For a survey drone that flies in rain, 20,000 nose covers a year must close the front and seal around its cameras. Take x to the left from the mid-plane, y forward of the bulkhead, z above the deck. Foam needs a 1 mm gap at deck and bulkhead. The deck ends at y = 65; the top cover meets the nose at z = 131, x = ±61, with its upper corners bevelled by 7.5 mm. Two posts end at x = ±41, y = 46, z = 36 and take 2.9 mm screws from the front; two more screws come through the bulkhead, and through 1 mm stand-offs on its front, at x = ±38, z = 124. Lens barrels with O-rings end at y = 55.5 (10 mm, x = ±49, z = 97), y = 67.3 (8 mm, x = 18, z = 91.5 and 102.5) and y = 68 (22 mm, x = -11, z = 96). Their common bar has its front at y = 53 and screws at x = ±22, z = 76.

All lenses look forward, so the mould opens fore and aft and one core forms every window. PC-ABS, 2 mm thick, takes knocks and gives a clean outer face.

The front is flat for 68 mm, where the middle lenses sit, then slants back along two cheeks. The outer lenses would come through those cheeks at a slant, where an O-ring cannot seal. Each therefore gets a short round tube that stands about 14 mm off the cheek and ends square to the lens. The middle lenses have 3 mm raised rims, which make 5 mm of bore for barrel and seal.

Short hollow posts run back to the bulkhead's posts, and their screw heads bear on flat pads that stand out of the cheeks. Two blocks under the roof take the screws from behind, so the brow shows none. Two short bosses carry the camera bar. The roof rises from the brow to meet the top cover, and outer edges are rounded to 4 mm.

CAD program (build123d, mm):

```python
"""Nose cover, in the aircraft's axes: the nose points to -y, the bulkhead's front is at y = -74 and the deck's top at z = 283."""

import math
from functools import cache
from build123d import *

WALL, DRAFT = 2, 1  # mouldings
CLEAR = {1.6: 1.8, 2: 2.2, 2.2: 2.5, 2.9: 3.3, 3: 3.3}  # clearance hole of each screw
PILOT = {2.2: 1.75, 2.9: 2.3}  # cored hole of each thread-forming screw
SIDES = (1, -1)
SEAL_GAP = 1
LENS_PLAY = 0.4
DECK_Z = 283
RIM_Z = 405
TOP_Z = 414
NOSE_Y = -139
BULKHEAD_Y = -72
SLAB_HALF = 61
WALL_Z = (DECK_Z + SEAL_GAP, RIM_Z - SEAL_GAP)
NOSE_BACK_Y = BULKHEAD_Y - WALL - SEAL_GAP
TOP_BEVEL = 7.5
NOSE_HALF, CHEEK, BROW_Z = 34, (60.5, -98), 399
PILOT_CAM = (-11, 379)
RANGER_X = 18
FRONT_STEREO = 49
STEREO_Y = -130
EYE_Z = 380
RANGER_PITCH, RANGER_D, STEREO_D, PILOT_LENS_D = 11, 8, 10, 22
NOSE_SCREWS, NOSE_PEG_Y, NOSE_POST_Y = [(s * 41, 319) for s in SIDES], -133, -120
BROW_SCREWS = [(s * 38, 407) for s in SIDES]  # from behind the bulkhead
CHEEK_PEGS = [(s * 57, 376) for s in SIDES]
FRONT_BAR_Y, FRONT_BAR_SCREWS = -127, [(-22, 359), (22, 359)]
CUT, COMMON = Mode.SUBTRACT, Mode.INTERSECT


def at_y(y):
    """Sketch plane (x, z), facing -y."""
    return Plane.XZ.offset(-y)


def at_z(z):
    """Sketch plane (x, y), facing +z."""
    return Plane.XY.offset(z)


def slope(angle):
    return math.tan(math.radians(angle))


def rect(u0, u1, v0, v1):
    return [(u0, v0), (u1, v0), (u1, v1), (u0, v1)]


def around(centre, width, height):
    return rect(centre[0] - width / 2, centre[0] + width / 2, centre[1] - height / 2, centre[1] + height / 2)


def both_sides(half):
    return [*half, *[(-u, v) for u, v in reversed(half)]]


def shrunk(corners, by):
    """An anticlockwise outline with every side moved inward."""
    points, out = [Vector(c) for c in corners], []
    for before, here, after in zip(points[-1:] + points, points, points[1:] + points[:1]):
        a, b = (Vector(0, 0, 1).cross(side.normalized()) for side in (here - before, after - here))
        out.append(tuple(here + (a + b) * (by / (1 + a.dot(b))))[:2])
    return out


def outline(on, corners, radius=0):
    if sum(a[0] * b[1] - a[1] * b[0] for a, b in zip(corners, corners[1:] + corners[:1])) < 0:
        corners = corners[::-1]
    with BuildSketch(on) as sketch:
        Polygon(*corners, align=None)
        if radius:
            fillet(sketch.vertices(), radius)
    return sketch.sketch


def pad(on, corners, depth, taper=0, radius=0, mode=Mode.ADD):
    """Extrudes an outline from a plane, backward if the depth is negative; the taper narrows it on its way."""
    side = 1 if depth > 0 else -1
    with BuildPart() as prism:
        extrude(outline(Plane.XY, [(u, side * v) for u, v in corners], radius), amount=abs(depth))
        if taper:
            draft([face for face in prism.faces() if abs(face.normal_at().Z) < 0.5], Plane.XY, taper)
    add(prism.part.moved(on.location * Rot(90 - 90 * side, 0, 0)), mode=mode)


def pegs(on, spots, d, depth, draft=0, mode=Mode.ADD):
    """Round bosses standing on a plane, d across at their root."""
    tip = d / 2 - abs(depth) * slope(draft)
    peg = Solid.make_cone(d / 2, tip, abs(depth)) if draft else Solid.make_cylinder(d / 2, abs(depth))
    add([peg.moved(on.location * Pos(*spot) * Rot(0 if depth > 0 else 180, 0, 0)) for spot in spots], mode=mode)


def holes(on, spots, d, depth, draft=0):
    pegs(on, spots, d, depth, draft, CUT)


def trim(plane):
    """Takes off all that lies in front of a plane."""
    split(bisect_by=plane, keep=Keep.BOTTOM)


def facet(a, b, c):
    """The plane through three points, which run anticlockwise seen from its front."""
    return Plane(a, z_dir=(Vector(b) - Vector(a)).cross(Vector(c) - Vector(a)))


def windows(seat, spots, d, depth):
    """Bores for lens barrels, each with a lead-in for the O-ring."""
    holes(seat, spots, d + LENS_PLAY, depth, DRAFT)
    holes(seat, spots, d + 0.9, 0.3, 45)


@cache
def nose_form(inset=0):
    """Flat face, slanting cheeks, and a roof that rises to the top cover."""
    with BuildPart() as form:
        plan = both_sides([(NOSE_HALF, NOSE_Y), CHEEK, (SLAB_HALF + 0.4, BULKHEAD_Y + 20)])
        pad(at_z(DECK_Z - 20), shrunk(plan, inset), TOP_Z - DECK_Z + 40)
        trim(facet((0, NOSE_Y, BROW_Z), (1, NOSE_Y, BROW_Z), (0, NOSE_BACK_Y, TOP_Z)).offset(-inset))
        for s in SIDES:
            bevel = [(s * CHEEK[0], CHEEK[1], BROW_Z), (s * SLAB_HALF, NOSE_BACK_Y, TOP_Z - TOP_BEVEL), (s * (SLAB_HALF - TOP_BEVEL), NOSE_BACK_Y, TOP_Z)]
            trim(facet(*bevel[::s]).offset(-inset))
        fillet(form.edges(), 4 - inset)
        pad(at_z(WALL_Z[0]), rect(-70, 70, NOSE_Y - 1, NOSE_BACK_Y), TOP_Z, mode=COMMON)
    return form.part


def front_eyes():
    return [(s * FRONT_STEREO, EYE_Z) for s in SIDES], [(RANGER_X, EYE_Z + s * RANGER_PITCH / 2) for s in SIDES]


def nose_skin():
    with BuildPart() as skin:
        add(nose_form())
        pegs(at_y(NOSE_Y), [PILOT_CAM], PILOT_LENS_D + 10, 3, 30)
        pad(at_y(NOSE_Y), around((RANGER_X, EYE_Z), 17, RANGER_PITCH + 17), 3, 30, 8)
        pegs(at_y(STEREO_Y), front_eyes()[0], STEREO_D + 5, -34, -5.5)
        pegs(at_y(NOSE_PEG_Y), NOSE_SCREWS, 8, NOSE_PEG_Y - NOSE_POST_Y, -10)
        pegs(at_y(CHEEK[1] - 10), CHEEK_PEGS, 5, -14, -2)
    return skin.part


stereo, ranger = front_eyes()
with BuildPart() as nose:
    add(nose_skin())
    add(nose_form(WALL), mode=CUT)
    with BuildPart():
        pegs(at_y(NOSE_POST_Y), NOSE_SCREWS, 6.6, 14, -DRAFT)
        for x, z in BROW_SCREWS:
            pad(at_y(NOSE_BACK_Y - 50), rect(x - 3.4, x + 3.4, z - 3.4, TOP_Z + 2), -50, 0.6, 2.8)
        add(nose_form(WALL / 2), mode=COMMON)
    holes(at_y(NOSE_POST_Y), NOSE_SCREWS, CLEAR[2.9] + 0.2, NOSE_POST_Y - NOSE_PEG_Y, 0.5)
    holes(at_y(NOSE_BACK_Y), BROW_SCREWS, PILOT[2.9], 10)
    windows(at_y(NOSE_Y + WALL), [PILOT_CAM], PILOT_LENS_D, 5)
    windows(at_y(NOSE_Y + WALL), ranger, RANGER_D, 5)
    holes(at_y(STEREO_Y), stereo, STEREO_D + 0.2, -34, -5)
    pegs(at_y(NOSE_Y + WALL), FRONT_BAR_SCREWS, 5.2, NOSE_Y + WALL - FRONT_BAR_Y, DRAFT)
    holes(at_y(FRONT_BAR_Y), FRONT_BAR_SCREWS, PILOT[2.2], 8)

result = nose.part
```
